- Joins a lifter's rear drive wheel to the tiller that steers it.
- Heights from the drive unit's top face, which is 365 mm above the floor.
- Bottom: carries a 12 mm flange plate that lies on that face, with a bore of up to 45 mm.
- Two flanged bushes of 30 mm bore. The lower flange bears on the post at 28; the upper flange's top is at 209.
- The post must be able to drop 3 mm when the wheel goes light.
- Tiller block: 45 high, bore 25 mm, underside at 212, driven by an 8 × 7 × 36 key and held down by an M20 nut on a 4 mm washer.
- The wheel presses up with 3.5 kN and can skid sideways with 2 kN at the floor.
- Volume: 150 a year.

The worst section is where the post enters the lower bush, 393 mm above the floor. A skid of 2 kN bends it with 786 N·m, and a 30 mm shaft has 2,640 mm³: 298 MPa. Structural steel would be close to yielding. I use 42CrMo4, ordered quenched and tempered, and preheat it for the weld to the flange. The preheat stays well below the tempering temperature, so the bar keeps its strength.

The post steps from 40 to 30 mm at just this section, at 28. A sharp corner would raise the stress there about threefold, to some 900 MPa. Even quenched and tempered bar of this size yields at about 650 MPa, so repeated skids would start a crack. The corner therefore has a 1.5 mm radius, which the bush clears with its inner edge rounded to 1.8 mm. The factor is then about 2 and the peak about 600 MPa: enough for occasional full skids, not for endless ones.

The post is turned in falling steps, so everything goes on from above:
- 40 mm up to 28: a thick foot for the flange weld, whose shoulder carries the lower bush.
- 29.94 mm up to 212: turns and slides in both bushes.
- 24.94 mm: seat of the tiller block. Its shoulder holds the block 3 mm above the upper bush, which is the drop.
- M20 thread with a relief groove.

The block's seat ends 2 mm below the block's top, so the nut clamps the block and not the post. The keyway is milled 4 mm deep.

The part in CadQuery (millimetres):

```python
"""Steering post, 42CrMo4 quenched and tempered."""

import cadquery as cq

SLIP = 0.06
HEAD_LOW = 395
HEAD_TOP = 572
BUSH_PROUD = 2
POST_D = 30
POST_TOP_D = 25
POST_FILLET = 1.5  # at the most bent section; clears the lower bush's edge, rounded to 1.8
DRIVE_TOP = 365
WHEEL_FLOAT = 3
BLOCK_LOW = HEAD_TOP + BUSH_PROUD + WHEEL_FLOAT
BLOCK_H = 45
KEY_Z = 598
KEY_L = 36
KEY_W = 8
KEY_DEPTH = 4
AHEAD = (0, -1, 0)
UP = (0, 0, 1)


def half_section(rows):
    """Half the section of a round piece, from rows of (diameter, z)."""
    return cq.Workplane("XZ").polyline([(d / 2, z) for d, z in rows]).close()


seat, step, d, top_d = HEAD_LOW - BUSH_PROUD - DRIVE_TOP, BLOCK_LOW - DRIVE_TOP, POST_D - SLIP, POST_TOP_D - SLIP
top = step + BLOCK_H - 2
post = (
    half_section([(0, 0), (38, 0), (40, 1), (40, seat), (d, seat), (d, step - 0.5), (d - 1, step), (top_d, step), (top_d, top - 1), (top_d - 2, top),
                  (16.4, top), (16.4, top + 5), (20, top + 5), (20, top + 31), (16, top + 33), (0, top + 33)])
    .revolve(360, (0, 0, 0), (0, 1, 0))
    .edges(cq.selectors.BoxSelector((-d / 2 - 1, -d / 2 - 1, seat - 1), (d / 2 + 1, d / 2 + 1, seat + 1), boundingbox=True))
    .fillet(POST_FILLET)
)
keyway = (
    cq.Workplane(cq.Plane(origin=(0, POST_TOP_D / 2, KEY_Z - DRIVE_TOP), xDir=UP, normal=AHEAD))
    .slot2D(KEY_L, KEY_W)  # keyway DIN 6885
    .extrude(KEY_DEPTH)
)

result = post.cut(keyway)
```
